Housing of the first wire clamp in a row on a circuit board. Datum, mm: x inward from the wire entry, y up from the board, z across.

- Pitch 3.5. The next housing closes this one's open side and has round holes, 1.4 wide and 2 deep, at (2, 8.8), (13.4, 11.2) and (12.5, 1.5). Its pivot stub, 2 across, reaches 1 into this chamber at (6.4, 11.4) and carries the lever's other side.
- Busbar: 0.7 thick, 2.8 wide, falling 12° inward past the clamping point (2.6, 5.2); solder pins at x 10.5 and 14.5.
- Spring: 2.8 wide, loop radius 2.3 round (12.6, 6.1), top at y 8.4. Its slanted tip needs a prop when the wire is pulled (40 N).
- Wire: up to 1.8 thick, under the busbar.
- Lever: 2.7 thick, bore 2.2 at (6.4, 11.4), swings 85°. Shut, it must stay shut; it has a 1.5 dimple at (9.25, 11.4).
- Behind the closed side, 0.35 is free.
- Block room: 15.6 long, 13.4 high. 200,000 a year.

With only 3.5 mm per pole, I give 2.9 mm to the chamber and 0.6 mm to a single wall. The next housing serves as the second wall. The tray opens sideways, so it moulds in a simple tool and the metal parts drop straight in. PA6 V0 fills such thin walls and stands repeated flexing.

Three six-sided pegs, 1.6 mm across corners, crush into the 1.4 mm holes and hold the row together without glue.

Inside are a 2 mm pivot stub, a peg in the spring's loop and slots for the solder pins. The chamber's front wall follows the spring's tip and props it. A funnel leads the wire in, 12° downhill.

A slit frees a tongue in the wall, 1.7 mm wide, with a 0.4 mm pip for the lever's dimple, 4.8 mm from its root. Giving way by 0.3 mm strains it 1.5 × 0.6 × 0.3 / 4.8² = 1.2 %. The pull must be proven by test.

The model, in CadQuery:

```python
"""Signal end pole. One pole's housing, open toward +z, where its neighbour shuts it. The first of a block has no stub on its rear."""

from math import cos, radians, sin, tan
import cadquery as cq

DRAFT = 0.5
PLAY = 0.2
SLOT, WALL = 2.9, 0.6
PIVOT = cq.Vector(6.4, 11.4)
SLOT_END = 11.2
LENGTH, THROAT, NECK = 15.6, 2.1, 3.5
PINS = (10.5, 14.5)
PEGS = [(2, 8.8), (13.4, 11.2), (12.5, 1.5)]
EDGE = cq.Vector(2.6, 5.2)
STRIP, WINDOW, FOOT, LOOP, BARB = 0.4, 1.84, 9.6, 2.3, 2  # spring
PLATE_T = 1.5
POLE_H = 13.3
POLE_FACE = [(3.8, POLE_H), (0, 9.8), (0, 0)]
POLE_FLOOR, ROOF_PLAY = 0.6, 0.4  # the spring never touches the roof
WIRE_DIP, FUNNEL = 12, [(2, 0), (3.5, 0.7), (10, 1.1)]  # slope of the wire; distance ahead of the clamp and flare
PIVOT_D, PIVOT_L, HUB_R, OPEN_ANGLE = 2, 1, 1.85, 85
HEEL_R = 2.7
HEEL_ANGLE = -42
LEVER_SEAT, SEAT_DROP = cq.Vector(1, 11.9), cq.Vector(0, -0.6)
PIP_R = 1
PIP_H = 0.4
DETENT_L = 4.8
DETENT_W = 1.7
DETENT_SLIT = 0.4
BAR_T = 0.7
BAR_TIP = 0.6
BITE_ANGLE = 50
SPRING_SWING = 16
LOOP_PEG_D = 2.6
STACK_PEG_D, LEAD_IN = 1.4, 0.25
CRUSH = 0.2  # six-sided pegs are so much larger across their corners than their round holes


def polar(radius, angle):
    return cq.Vector(radius * cos(radians(angle)), radius * sin(radians(angle)))


def turned(p, angle):
    c, s = cos(radians(angle)), sin(radians(angle))
    return cq.Vector(p.x * c - p.y * s, p.x * s + p.y * c)


def from_edge(x, y):
    """A place in the pole, given from the spring's clamping edge with x along the wire."""
    return EDGE + turned(cq.Vector(x, y), -WIRE_DIP)


def under_bar(x, drop=0):
    return cq.Vector(x, EDGE.y - (x - EDGE.x) * tan(radians(WIRE_DIP)) - drop / cos(radians(WIRE_DIP)))


def drafted(points, z, height, taper):
    """A prism with sharp corners that narrows along its height, or widens if the taper is negative."""
    start = cq.Wire.makePolygon(points, close=True).moved(cq.Location((0, 0, z)))
    end = start.offset2D(-abs(height) * tan(radians(taper)), "intersection")[0]
    end = end.moved(cq.Location((0, 0, height)))
    return cq.Workplane(obj=cq.Solid.makeLoft([start, end], True))


face, side = SLOT / 2, -SLOT / 2
rear = side - WALL

# a slice of a block with pegs on its face; the holes in its rear stay empty, as no slice comes before this one
pole = drafted([(LENGTH, 0), (LENGTH, POLE_H), *POLE_FACE], face, rear - face, DRAFT)
pole = pole.cut(
    cq.Workplane(origin=(0, 0, rear)).pushPoints(PEGS).circle(STACK_PEG_D / 2).extrude(face - rear - PLATE_T)
)
pole = pole.union(
    cq.Workplane(origin=(0, 0, face)).pushPoints(PEGS).polygon(6, STACK_PEG_D + CRUSH).extrude(PLATE_T)
)
pole = pole.edges(">Z").chamfer(LEAD_IN)

# The room for spring and busbar. Its front wall follows the leg's tip, and props it when the wire is pulled
centre = cq.Vector(FOOT, BAR_T + LOOP)
crown = centre + polar(LOOP, 90 + WIRE_DIP)
tip = polar(BARB + PLAY, BITE_ANGLE) + centre
low, high = [from_edge(p.x, p.y) for p in (centre - turned(tip, angle) for angle in (SPRING_SWING, -1))]
tongue, neck, crown = from_edge(-PLAY / 2 - BAR_TIP, 0), from_edge(NECK, 0), from_edge(crown.x, crown.y)
back, roof = crown.x + LOOP + PLAY / 2, crown.y + ROOF_PLAY
chamber = drafted(
    [
        low + (low - high) * ((POLE_FLOOR - low.y) / (low.y - high.y)),
        (neck.x, POLE_FLOOR),
        neck,
        under_bar(back),
        (back, roof),
        (EDGE.x + 1, roof),
        tongue + cq.Vector(0, 2 * BAR_T),
        tongue,
        high,
    ],
    face, -SLOT, DRAFT,
)

# seat and open stop of the lever, wire funnel and slots of the solder pins
stop_angle = HEEL_ANGLE - OPEN_ANGLE
stop, above = PIVOT + polar(HEEL_R + PLAY, stop_angle), POLE_H + 1
seat_end = LEVER_SEAT + (PIVOT + SEAT_DROP - LEVER_SEAT) * 0.8  # within the hub's room
outlines = [
    [
        LEVER_SEAT,
        seat_end,
        PIVOT + polar(HUB_R, stop_angle),
        stop,
        (stop.x, crown.y),
        (SLOT_END, crown.y),
        (SLOT_END, above),
        (0, above),
    ],
    [
        from_edge(x, y)
        for x, y in [
            (1, -THROAT),
            (1, 0),
            *[(-x, y) for x, y in FUNNEL],
            *[(-x, -THROAT - y) for x, y in reversed(FUNNEL)],
        ]
    ],
]
half_slot = (BAR_T + PLAY) / 2
for x in PINS:
    outlines.append([
        (x - half_slot, -1),
        (x + half_slot, -1),
        under_bar(x + half_slot, -PLAY),
        under_bar(x - half_slot - BAR_T, -PLAY),
        under_bar(x - half_slot, BAR_T - PLAY),
    ])
for outline in outlines:
    chamber = chamber.union(drafted(outline, side, SLOT, -DRAFT))
hub_r = HUB_R + PLAY
chamber = chamber.union(cq.Workplane(obj=cq.Solid.makeCone(
    hub_r, hub_r + SLOT * tan(radians(DRAFT)), SLOT, cq.Vector(PIVOT.x, PIVOT.y, side), cq.Vector(0, 0, 1)
)))

# room for the wire's end, beside a ledge under the busbar
x0, x1 = EDGE.x + 1, PINS[0]
chamber = chamber.union(drafted(
    [under_bar(x0, THROAT), under_bar(x1, THROAT), under_bar(x1, -PLAY), under_bar(x0, -PLAY)],
    -WINDOW / 2, (SLOT + WINDOW) / 2, -DRAFT,
))
pole = pole.cut(chamber)

# the wall beside the lever has a stub of its pivot
stub = (
    cq.Workplane(origin=(PIVOT.x, PIVOT.y, side))
    .circle(PIVOT_D / 2)
    .extrude(PIVOT_L)
    .edges(">Z")
    .chamfer(LEAD_IN)
)
pole = pole.union(stub)

# in the spring's loop
radius = LOOP_PEG_D / 2
at = from_edge(centre.x, centre.y) + cq.Vector(LOOP - STRIP - PLAY - radius, 0, side)
peg = cq.Workplane(obj=cq.Solid.makeCone(
    radius, radius - PLAY / 2, SLOT / 2 - PLAY - side, at, cq.Vector(0, 0, 1)
))
pole = pole.union(peg.edges(">Z").chamfer(LEAD_IN))

# a slit frees the pip's tongue from the wall
pip_x, pip_y = PIVOT.x + HUB_R + PIP_R, PIVOT.y
outer, inner = DETENT_W / 2 + DETENT_SLIT, DETENT_W / 2
slit = (
    cq.Workplane(cq.Plane(origin=(pip_x, pip_y, side), xDir=(0, -1, 0), normal=(0, 0, 1)))
    .polyline([
        (DETENT_L, -outer),
        (-outer, -outer),
        (-outer, outer),
        (DETENT_L, outer),
        (DETENT_L, inner),
        (-inner, inner),
        (-inner, -inner),
        (DETENT_L, -inner),
    ])
    .close()
    .extrude(-WALL)
)
pole = pole.cut(slit)

pip = (
    cq.Workplane(origin=(pip_x, pip_y, side + PIP_H - PIP_R))
    .sphere(PIP_R)
    .intersect(cq.Workplane(origin=(pip_x, pip_y, side)).rect(3 * PIP_R, 3 * PIP_R).extrude(2 * PIP_R))
)
pole = pole.union(pip)

result = pole
```
